This is the front half of the housing round a 17.3 inch advertising screen on a mobile shop display. Datum: the housing's centre, in the joint with the rear half.
- At the joint the halves match: 428 × 253 mm, corners 7 mm above and 14 below. The face lies 39 mm in front.
- Picture: 382 × 215 mm, centred 8.5 mm above the datum.
- From below enter a 44.45 mm square column, its axis 1.8 mm in front of the joint, and two sensor mounts, 46 wide and 56 deep, 175 mm to each side and centred 4 mm behind the joint.
- From above enters a neck, 60 × 24 mm, centred on the joint.
- Fixings hold it from behind, in two rails 9 mm deep that are bonded behind its face, one at each side; none may show.
- Shoppers touch and knock it. 200 a year.

A shallow tray shape with a visible face, 200 times a year, suits vacuum forming: one simple tool, no injection mould. I form 4.5 mm ABS sheet into a hollow tool, so the outside takes the tool's shape and meets the rear half cleanly. The sheet stretches to about 1.5 times its area, so the wall averages the 3 mm drawn; it is thinner in the front corners.

The process asks for draft and round edges. The sides lean 1.5°, which costs 1 mm per side over the 39 mm depth, and the front edge has a 5 mm radius.

The window is routed afterwards, 383 × 216 mm with 1.8 mm corners from the cutter. It sits 8.5 mm high with the picture, which leaves about 9 mm of face above and 26 below.

Column, mounts and neck each cross the joint, so each half has an open notch. The bezel can then be pushed on from the front with everything in place. The notches leave 1 mm all round, because formed ABS varies and moves with warmth.

The part in build123d (millimetres):

```python
"""Screen bezel. The origin is the brief's datum; x runs across, y upward and z toward the viewer."""

import math
from functools import cache
from build123d import *

SIDES = (1, -1)
WALL = 3  # formed ABS covers
SEAM_GAP = 0.5
COLUMN_W = 44.45
SCREEN_W = 428
SCREEN_H = 253
SCREEN_CORNERS, SCREEN_EDGE = (7, 14), 5
SCREEN_DRAFT, PICTURE_R = 1.5, 1.8  # draft, and the cutter's corner in the window
PICTURE, PICTURE_UP = (383, 216), 8.5
NOTCH_PLAY = 1  # round the column, the sensor mounts and the neck
RAIL = (8.5, 9, 230)
FRAME_T = 3.04
SPACER_L = 60
FRAME_Y = -COLUMN_W / 2 - FRAME_T
SCREEN_FRONT = FRAME_Y - RAIL[1] - WALL
SCREEN_BACK = -COLUMN_W / 2 + SPACER_L + WALL
SCREEN_SEAM = (SCREEN_FRONT + SCREEN_BACK) / 2
SCREEN_HALF = SCREEN_BACK - SCREEN_SEAM
CLIFF_X = 175
CLIFF_MOUNT = (46, 56, 4)
CLIFF_Y = (CLIFF_MOUNT[1] - COLUMN_W) / 2
NECK = (60, 6, 24)


def tan(degrees):
    return math.tan(math.radians(degrees))


@cache
def screen_form(inset, depth, side):
    """Half of the screen housing as a solid, from depth behind the seam out to its face on that side."""
    grow = depth * tan(SCREEN_DRAFT) - inset
    with BuildPart() as form:
        with BuildSketch(Plane.XY.offset(-side * depth)) as outline:
            Rectangle(SCREEN_W + 2 * grow, SCREEN_H + 2 * grow)
            for level, r in zip((-1, 0), SCREEN_CORNERS):
                fillet(outline.vertices().group_by(Axis.Y)[level], r + grow)
        extrude(amount=side * (SCREEN_HALF - inset + depth))
        faces = form.faces().filter_by(lambda f: abs(f.normal_at().Z) < 0.5)
        draft(faces, Plane((0, 0, -side * depth), z_dir=(0, 0, side)), SCREEN_DRAFT)
        fillet(form.edges().group_by(Axis.Z)[-1 if side > 0 else 0], SCREEN_EDGE - inset)
    return form.part


def screen_half(side):
    """A formed half with its notches for the column and the cliff sensors below, and the head's neck above."""
    with BuildPart() as half:
        add(screen_form(0, -SEAM_GAP / 2, side))
        add(screen_form(WALL, 1, side), mode=Mode.SUBTRACT)
        with Locations((0, -SCREEN_H / 2, SCREEN_SEAM)):
            Box(COLUMN_W + 2 * NOTCH_PLAY, 4 * WALL, COLUMN_W + 2 * NOTCH_PLAY, mode=Mode.SUBTRACT)
        with Locations(*((s * CLIFF_X, -SCREEN_H / 2, SCREEN_SEAM - CLIFF_Y) for s in SIDES)):
            Box(CLIFF_MOUNT[0] + 2 * NOTCH_PLAY, 4 * WALL, CLIFF_MOUNT[1] + 2 * NOTCH_PLAY, mode=Mode.SUBTRACT)
        with Locations((0, SCREEN_H / 2, 0)):
            Box(NECK[0] + 2 * NOTCH_PLAY, 4 * WALL, NECK[2] + 2 * NOTCH_PLAY, mode=Mode.SUBTRACT)
    return half.part


with BuildPart() as bezel:
    add(screen_half(1))
    with BuildSketch(Plane.XY.offset(SCREEN_HALF)):
        with Locations((0, PICTURE_UP)):
            RectangleRounded(*PICTURE, PICTURE_R)
    extrude(amount=-WALL, mode=Mode.SUBTRACT)

result = bezel.part
```
